Two identical holders carry a turbulence probe in the flooded nose of an underwater vehicle. The probe is a cylinder 89 mm in diameter, and slides in from the front once the holders are in place.

From the probe's axis:
- two frame rails lie left and right, with inner faces at ±60 mm and tops 30 mm above the axis;
- each rail has an M8 thread in its top at 75 mm from the axis.

Loads: the probe weighs 8.6 kg, with its centre about 215 mm ahead of the front holder. The holders are 280 mm apart. The front one therefore takes 150 N downward, and 300 N in a hoisting snatch.

The probe's painted housing must not be scored, and must not slide. The parts live in cold seawater at 61 MPa. Make four a year.

The probe has to slide in and then be gripped, so the holder is a slit collar hanging from a flange. Polypropylene won't score the housing or corrode, and it shrinks onto the probe in the cold. It is milled from plate, 25 mm thick.

The flange is 180 mm wide and lies on top of the rails, so at the front the weight rests on them. At the rear, where the probe levers upward, the two M8 bolts hold 130 N in a snatch. The collar's outer radius of 56 mm passes between the rails with 4 mm to spare on each side.

Above the bore the flange is 20.5 mm deep. A 300 N load in the middle of the 120 mm gap gives 9 N m, and only 5 MPa there.

The bore is 89 mm. A 7 mm slit at the bottom lets one M6 screw close it, through a lug 68 mm below the axis.

CAD program (build123d, mm):

```python
"""Probe clamp."""

import math
from functools import cache
from build123d import *

CLEAR = {3: 3.4, 4: 4.5, 5: 5.5, 6: 6.6, 8: 9, 10: 11, 16: 17, 20: 21, 24: 25}
FRAME_T = 60
PROBE_D = 89
CLAMP_T = 25
CLAMP_W = 180
CLAMP_H = 35
CLAMP_BOLTS = 75
CLAMP_R, CLAMP_LUG, CLAMP_SLIT, CLAMP_SCREW_Z = 56, 36, 7, -68
DECK = FRAME_T / 2
SIDES = (1, -1)  # starboard, port
X = Vector(1, 0, 0)
Y = Vector(0, 1, 0)
DOWN = (Align.CENTER, Align.CENTER, Align.MAX)


def sin(degrees):
    return math.sin(math.radians(degrees))


def cos(degrees):
    return math.cos(math.radians(degrees))


def circle_of(diameter, count, start=0):
    """Points on a pitch circle."""
    return [(diameter / 2 * cos(start + 360 * k / count), diameter / 2 * sin(start + 360 * k / count)) for k in range(count)]


def facing(origin, way):
    """A place whose z points the given way."""
    return Location(Plane(origin, z_dir=way))


def inside_corners(sketch):
    """The corners of a sketch in which a cutter leaves its radius."""
    face = sketch.face()
    return [corner for corner in sketch.vertices()
            if sum(face.is_inside(Vector(corner) + Vector(x, y)) for x, y in circle_of(1, 16, 5)) > 9]


def bore(places, *steps):
    """Holes down the -z of each place; a step is a diameter and its depth."""
    with Locations(*places):
        for diameter, depth in steps:
            Cylinder(diameter / 2, depth, align=DOWN, mode=Mode.SUBTRACT)


@cache
def make_probe_clamp():
    """A slit collar that hangs between the rails by its flange."""
    with BuildPart() as part:
        with BuildSketch() as outline:
            with Locations((0, DECK)):
                Rectangle(CLAMP_W, CLAMP_H, align=(Align.CENTER, Align.MIN))
            Circle(CLAMP_R)
            Rectangle(CLAMP_LUG, 10 - CLAMP_SCREW_Z, align=(Align.CENTER, Align.MAX))
            fillet(inside_corners(outline.sketch_local), 3.5)
            Circle(PROBE_D / 2, mode=Mode.SUBTRACT)
            Rectangle(CLAMP_SLIT, CLAMP_W, align=(Align.CENTER, Align.MAX), mode=Mode.SUBTRACT)
        extrude(amount=CLAMP_T)
        bore([facing((side * CLAMP_BOLTS, DECK + CLAMP_H, CLAMP_T / 2), Y) for side in SIDES], (CLEAR[8], CLAMP_H))
        bore([facing((CLAMP_LUG / 2, CLAMP_SCREW_Z, CLAMP_T / 2), X)], (CLEAR[6], CLAMP_LUG))
    return part.part


result = make_probe_clamp()
```
